Beside a feed mixer's unloading belt hangs an upright steel plate, 890 mm long and 3 mm thick, that keeps flung feed in a narrow swath. It weighs 14 kg. Wanted is the part that carries it from the machine and roofs the gap between them; 30 a year. The support is a level 38.1 mm square tube, parallel to the plate, its centre line 229 mm inboard of the plate's inner face. The tube has three upright 9 mm holes, 130 mm apart. The plate reaches from 104 mm above the tube's underside to 576 mm below it. Feed must fall freely beneath. Cattle lean on the plate: allow 300 N sideways at its lower edge. It stands in rain and wet feed.

The 300 N at 576 mm twists the part with 173 Nm about the tube. A flat 4.76 sheet 380 wide would see 120 MPa there and feel springy. With its two ends folded down, the same sheet sees about 15.

So it is a roof with two cheeks, folded from one S355 blank and painted. The roof lies under the tube and reaches 248 inboard, to the tube's far side. Three 9 holes match the tube's for M8 bolts, and the roof runs 60 past the outer ones.

The cheeks are 320 deep at the plate, which gives two long seams to weld it to. They taper to 40 at the tube, where depth would only get in the feed's way.

CAD program (CadQuery, mm):

```python
"""Deflector hood. Its top lies on z = 0, and the edges that carry the deflector on y = 0."""

import cadquery as cq

T3 = 3.04
T5 = 4.76
T6 = 6.35
T8 = 7.94
T10 = 9.53
BEND_R = {T3: 4, T5: 6.5, T6: 10, T8: 13, T10: 13}  # inside radius on the brake
CLEAR = {3: 3.4, 4: 4.5, 5: 5.5, 6: 6.6, 8: 9, 10: 11, 12: 13.5, 14: 15.5, 16: 17.5, 20: 22}  # ISO 273 clearance holes
WALL_HALF = 670
TIE = 38.1
TIE_Y = WALL_HALF - TIE / 2
HOOD_XS, HOOD_BOLT_XS = (1560, 1940), (1620, 1750, 1880)
DEFLECTOR_Y = -880

reach = -DEFLECTOR_Y - TIE_Y + TIE / 2
width = HOOD_XS[1] - HOOD_XS[0]

inner = (
    cq.Workplane("XY", origin=(HOOD_XS[0] + T5, 0, -320))
    .box(width - 2 * T5, reach, 320 - T5, centered=False)
    .edges("|Y and >Z")
    .fillet(BEND_R[T6])
)
slope = (
    cq.Workplane("YZ", origin=(HOOD_XS[0], 0, 0))
    .polyline([(30, -320), (reach, -320), (reach, -40)])
    .close()
    .extrude(width)
)
hood = (
    cq.Workplane("XY", origin=(HOOD_XS[0], 0, -320))
    .box(width, reach, 320, centered=False)
    .edges("|Y and >Z")
    .fillet(BEND_R[T6] + T5)
    .cut(inner)
    .cut(slope)
    .copyWorkplane(cq.Workplane("XY"))
    .pushPoints([(x, -DEFLECTOR_Y - TIE_Y) for x in HOOD_BOLT_XS])
    .hole(CLEAR[8], T5)
)

result = hood
```
